1,500 soft seals a year are needed for the main seat of a shut-off valve that passes nitrogen or clean dry air at 0 to 52 °C. Each lies in a metal carrier's recess, 21 mm across and 1.5 mm deep; measured from the recess floor, a 14 mm stem head holds its middle at 1.75 mm, round a 7 mm shoulder. It closes on a flat metal land from 16.6 to 19.4 mm in diameter, and with the outlet vented the line can press it there with 1.0 MPa × 296 mm² = 296 N.

The seal has to close gas-tight on a metal land and stay in its carrier while gas rushes past. Nitrile is soft enough to follow the land and suits nitrogen and dry air. A flat ring does the job, so it is cut from sheet and needs no mould.

The sheet is 2 mm thick. The stem head leaves 1.75 mm, which squeezes the rubber by 12.5%; this holds the ring and seals its middle.

At 21 mm outside it fills the recess, and the 7 mm bore fits the stem's shoulder. It stands 0.5 mm proud of the carrier's rim, so the land meets rubber, while the rim keeps that rubber from spreading outwards. The land covers 79 mm², so the worst load presses it with 296 N / 79 mm² = 3.7 MPa.

The model, in FreeCAD:

```python
"""Seat disc."""

import FreeCAD as App
import Part
from FreeCAD import Vector

DISC_D = 21
DISC_T = 2
DISC_BORE = 7

disc = Part.makeCylinder(DISC_D / 2, DISC_T)
bore = Part.makeCylinder(DISC_BORE / 2, DISC_T + 2, Vector(0, 0, -1))

result = disc.cut(bore)
Part.show(result)
```
